Needed: the left door and front fender of a toy car in one piece, which moves out sideways to become a robot's arm. 200,000 a year.

Datum: front wheel axis at the wheel's inner face; o outward, r rearward, u up; mm.

- Wheel: 30 diameter, 11 wide, clear of the floor, turning freely. It is fixed to a 2 mm pin whose head (3.4 x 0.7) bears at o -3.2.
- Arm linkage: a bracket with its face at o 3.6 has two sockets, 4.9 wide and 0.5 deep, at u 12.2, r 23.8 and 33.2. Screws 2.2 x 6.5 come through its 2 mm wall from inside.
- Closed, a stop on the chest meets the arm at o -4, r -9.8 to -6.3, u -3.5 to -1.
- The tail panel's edge runs from r 70.5 (u 0) to r 74 (u 10). Above that the door may lap outside it.
- Car width allows o up to 20.
- Drops; a forced arm gives way at about 1 N.

Door and fender move together, so one ABS moulding, drawn outward, saves a joint and its screws.

The door is a curved skin about 1.6 mm thick. Flanges along its top, rear edge and sill stiffen it, since it is held only near its front. The rear edge slopes with the tail panel. A shallow panel, 0.3 mm deep, marks the door.

Over the wheel the fender is a dome with a rolled lip, reaching o 12.5. It leaves about 3 mm in front of and behind the tyre over most of its width. The dome's inner wall is flat at o -4, which gives the chest's stop a square face.

The wheel carries no weight, so its pin runs directly in a 2.2 mm hole, 3 mm long, in a boss that ends at the wheel's inner face. The pin's head sits in a recess on the inner side.

Two 4.6 mm bosses stand 0.5 mm into the bracket's sockets. They locate the arm, and the screws only clamp it. Three small ribs cross the housing's inner rear corner.

The model, in CadQuery:

```python
"""Left arm. x runs outward, y rearward and z up; the brief's datum lies at (67, -52, 133)."""

import cadquery as cq
from math import atan2, cos, degrees, hypot, radians, sin, tan

WALL = 1.5
DRAFT = 1
CORE_DRAFT = 0.6
SHUT_OFF = 3
SCREW_L = 6.5
PILOT_D = 1.8
BOSS_D = 4.6
PIN_HEAD_D = 3.4
RUN_D = 2.2
LEAD_IN = 0.3
FRONT_WHEEL_X = 67
FRONT_AXLE = (-52, 133)
RELIEF = 0.5
BLEND = 1.6
DOOR_ROWS = [  # y, then the section from sill to waist
    (40, [(64, 124), (75.4, 124), (77, 134, 3), (77.6, 146, 3), (76.6, 159, 3), (74.6, 164.4, 2), (64, 166.6)]),
    (10, [(64, 123), (75.6, 123), (77.2, 133, 3), (78, 145, 3), (77, 156, 3), (74.8, 161, 2), (64, 164.4)]),
    (-26, [(64, 121), (76.4, 121), (77.6, 131, 3), (78.2, 142, 3), (77.7, 151, 3), (76.2, 154.8, 1.6), (64, 156.2)]),
    (-52, [(64, 120), (76.8, 120), (77.8, 130, 3), (78.4, 141, 3), (78.4, 151, 3), (78.2, 154.8, 1), (64, 155.6)]),
]
DOOR_SIDE = [(37.1, 172), (37.1, 162.6), (31.9, 158.4), (20.1, 142.7, 3), (18, 132.4, 3), (-33, 127.7), (-69, 123.9), (-80, 123.7), (-80, 172)]
DOOR_INSIDE = [(77.4, -43), (73.6, -41.6), (70.4, -26, 20), (69.9, -6), (69.2, 8), (68.2, 21, 2), (73, 32, 2), (73.4, 40), (85, 40), (85, -43.2)]
DOOR_PANEL = [(25, 158), (-27, 151.5), (-22, 135.6), (8, 139.8), (14, 144)]
HOUSING_X, FENDER_RISE, HOUSING_FOOT, FENDER_LIP_X, STUB_BOSS = 63, 1.5, 128.9, 75.6, (7.4, 61.9, 64)
FENDER = [(HOUSING_X, 0), (HOUSING_X, 13.4, 9), (68.3, 19.3, 12), (77.4, 21.9, 2), (79.5, 20, 1.5), (79.5, 0)]  # x, and radius about a line above the axle
WHEEL_ROOM = [(HOUSING_X + WALL, 0), (HOUSING_X + WALL, 12.8, 7.5), (69, 17.8, 10), (78.8, 18.7, 2), (80, 19.7), (80, 0)]
HOUSING_RIBS, HOUSING_RIB = (131, 133, 135), (-41, -36.4, 0.9, 64.2)  # ribs: z; from y, to y, width, x of the crest
KNUCKLE = [(70.6, -31.4), (65.8, -35.4, 4), (63, -39.3, 2.2), (59.8, -39.3, 2.5), (52.9, -27.6, 3), (54.8, -22.2, 3), (70.6, -22)]
KNUCKLE_SCREWS = [(-28.2, 145.2), (-18.8, 145.2)]
KNUCKLE_SEAT = 0.5


def polar(centre, radius, angle):
    return centre[0] + radius * cos(radians(angle)), centre[1] + radius * sin(radians(angle))


def bearing(a, b):
    """The direction from a to b, in degrees."""
    return degrees(atan2(b[1] - a[1], b[0] - a[0]))


def rect(u0, u1, v0, v1):
    return [(u0, v0), (u1, v0), (u1, v1), (u0, v1)]


def turning(points):
    """1 if the outline runs anticlockwise, else -1."""
    return 1 if sum(a[0] * b[1] - a[1] * b[0] for a, b in zip(points, points[1:] + points[:1])) > 1e-9 else -1


def inset(points, by):
    """The outline with its sides moved inward, all by one distance or each by its own."""
    count, sense, moved = len(points), turning(points), []
    by = by if isinstance(by, list) else [by] * count
    for k, corner in enumerate(points):
        (ax, ay), (bx, by_) = (polar((0, 0), sense, bearing(p, q) + 90) for p, q in ((points[k - 1], corner), (corner, points[(k + 1) % count])))
        bend = ax * by_ - ay * bx
        if abs(bend) < 0.3 and ax * bx + ay * by_ > 0:
            reach = (by[k - 1] + by[k]) / 2 / (1 + ax * bx + ay * by_)
            du, dv = (ax + bx) * reach, (ay + by_) * reach
        else:
            du, dv = (by[k - 1] * by_ - by[k] * ay) / bend, (by[k] * ax - by[k - 1] * bx) / bend
        radius = corner[2] if len(corner) > 2 else 0
        moved.append((corner[0] + du, corner[1] + dv, radius and max(radius - by[k] * (1 if bend * sense > 0 else -1), 0.3)))
    return moved


def outline(plane, points, level):
    """The closed wire of an outline, with its corners rounded."""
    corners, runs = [cq.Vector(p[0], p[1], 0) for p in points], []
    for k, corner in enumerate(corners):
        back, on = corners[k - 1] - corner, corners[(k + 1) % len(corners)] - corner
        half = back.getAngle(on) / 2
        leg = min((points[k][2] if len(points[k]) > 2 else 0) / tan(half), 0.49 * back.Length, 0.49 * on.Length)
        if leg > 0.01:
            back, on = back.normalized(), on.normalized()
            crown = (back + on).normalized() * (leg * (1 - sin(half)) / cos(half))
            runs.append([corner + back * leg, corner + crown, corner + on * leg])
        else:
            runs.append([corner])
    wire = cq.Workplane(plane).workplane(offset=level).moveTo(runs[0][-1].x, runs[0][-1].y)
    for run in runs[1:] + runs[:1]:
        wire = wire.lineTo(run[0].x, run[0].y)
        if len(run) > 1:
            wire = wire.threePointArc((run[1].x, run[1].y), (run[2].x, run[2].y))
    return wire.close()


def prism(points, start, end, draft=DRAFT):
    """An outline (y, z) drawn out from one x to another, narrowing by its draft."""
    far = inset(points, abs(end - start) * tan(radians(draft)))
    wires = [outline("YZ", points, start).val(), outline("YZ", far, end).val()]
    return cq.Workplane(obj=cq.Solid.makeLoft(wires, True))


def rod(place, d, start, end, draft=0):
    """A round bar from one x to another, narrowing by its draft."""
    length = abs(end - start)
    foot, way = cq.Vector(start, *place), cq.Vector(1 if end > start else -1, 0, 0)
    if draft:
        return cq.Solid.makeCone(d / 2, d / 2 - length * tan(radians(draft)), length, foot, way)
    return cq.Solid.makeCylinder(d / 2, length, foot, way)


def core(place, d, mouth, end, draft=0):
    """The room in a round hole, with its lead-in."""
    lead_in = rod(place, d + 2 * LEAD_IN, mouth, mouth + LEAD_IN * 1.2 * (1 if end > mouth else -1), 45)
    return cq.Workplane(obj=rod(place, d, mouth, end, draft)).union(lead_in)


def blended(poles):
    """The smooth cubic curve drawn by its poles, with evenly spaced knots."""
    spans = len(poles) - 3

    def between(a, b, k, low, high):
        low, high = max(low, 0), min(high, spans)
        return a + (b - a) * ((k - low) / (high - low))

    points = []
    for k in range(spans + 1):
        a, b, c = poles[k:k + 3]
        points.append(between(between(a, b, k, k - 2, k + 1), between(b, c, k, k - 1, k + 2), k, k - 1, k + 1))
    tangents = [(poles[1] - poles[0]) * 3, (poles[-1] - poles[-2]) * 3]
    return cq.Edge.makeSpline(points, tangents, parameters=[float(k) for k in range(spans + 1)], scale=False)


def skin(rows, wall=0):
    """A body panel lofted through its sections, with blended creases; with a wall, the room under it."""
    wires = []
    for k, (level, points) in enumerate(rows):
        (before, p), (after, q) = rows[max(k - 1, 0)], rows[min(k + 1, len(rows) - 1)]
        walls = []
        for i in range(len(points) - 1):
            nu, nv = polar((0, 0), 1, bearing(points[i], points[i + 1]) + 90)
            rise = sum(nu * (q[j][0] - p[j][0]) + nv * (q[j][1] - p[j][1]) for j in (i, i + 1)) / 2
            walls.append(wall * hypot(1, rise / (after - before)))
        moved = inset(points, [*walls, -wall])
        corners = [cq.Vector(u, level, v) for u, v, _ in moved]
        poles = [corners[0]]
        for a, b, c, (*_, blend) in zip(corners, corners[1:], corners[2:], moved[1:]):
            back, on = (b + (end - b).normalized() * min(blend or BLEND, 0.3 * (end - b).Length) for end in (a, c))
            poles += [back, b, on]
        poles.append(corners[-1])
        wires.append(cq.Wire.assembleEdges([blended(poles), cq.Edge.makeLine(corners[-1], corners[0])]))
    return cq.Workplane(obj=cq.Solid.makeLoft(wires))


SCREW_DEPTH = SCREW_L - WALL + 0.8  # a pilot hole under a wall


def arched(profile):
    """A profile (x, radius) turned over the front wheel, and carried straight down before and behind it."""
    y, z = FRONT_AXLE[0], FRONT_AXLE[1] + FENDER_RISE
    section = [(x, y + radius, *corner) for x, radius, *corner in profile]
    legs = outline("XY", section, z).extrude(-12).mirror("XZ", (0, y, 0), union=True)
    return outline("XY", section, z).revolve(180, (0, y, 0), (1, y, 0)).union(legs)


def make_left_arm():
    """The door, stiffened by flanges along its top, rear edge and sill, and the domed front fender."""
    seat = KNUCKLE[0][0] - KNUCKLE_SEAT
    hollow = skin(DOOR_ROWS, WALL + 0.1).intersect(prism(inset(DOOR_SIDE, [-2, WALL, WALL, WALL, WALL, WALL, WALL, -2, -2]), 60, 80, SHUT_OFF))
    arm = (
        skin(DOOR_ROWS)
        .cut(prism(DOOR_PANEL, 85, 74).cut(skin(DOOR_ROWS, RELIEF - 0.2)))
        .cut(hollow)
        .intersect(outline("XY", DOOR_INSIDE, 110).extrude(65))
    )
    for place in KNUCKLE_SCREWS:
        arm = arm.union(rod(place, BOSS_D, seat, DOOR_ROWS[2][1][4][0] - RELIEF, -DRAFT))

    arm = arm.union(arched(FENDER))
    *ends, width, crest = HOUSING_RIB
    for level in HOUSING_RIBS:
        arm = arm.union(prism(rect(*ends, level, level + width), crest, 68, -2 * DRAFT))
    arm = (
        arm.cut(arched(WHEEL_ROOM))
        .intersect(prism(DOOR_SIDE, 60, 85, SHUT_OFF))
        .cut(prism(rect(-80, -35, 120, HOUSING_FOOT), 60, FENDER_LIP_X, SHUT_OFF))
    )

    d, crown, floor = STUB_BOSS
    arm = (
        arm.union(rod(FRONT_AXLE, d, crown, HOUSING_X + 0.5, -DRAFT))
        .union(rod(FRONT_AXLE, d - 0.6, floor + WALL, floor, -DRAFT))
        .union(rod(FRONT_AXLE, BOSS_D, FRONT_WHEEL_X, floor, -DRAFT))
        .cut(rod(FRONT_AXLE, PIN_HEAD_D + 1, crown, floor))
        .cut(core(FRONT_AXLE, RUN_D, floor, FRONT_WHEEL_X))
    )
    for place in KNUCKLE_SCREWS:
        arm = arm.cut(core(place, PILOT_D, seat, seat + SCREW_DEPTH, CORE_DRAFT))
    return arm


result = make_left_arm()
```
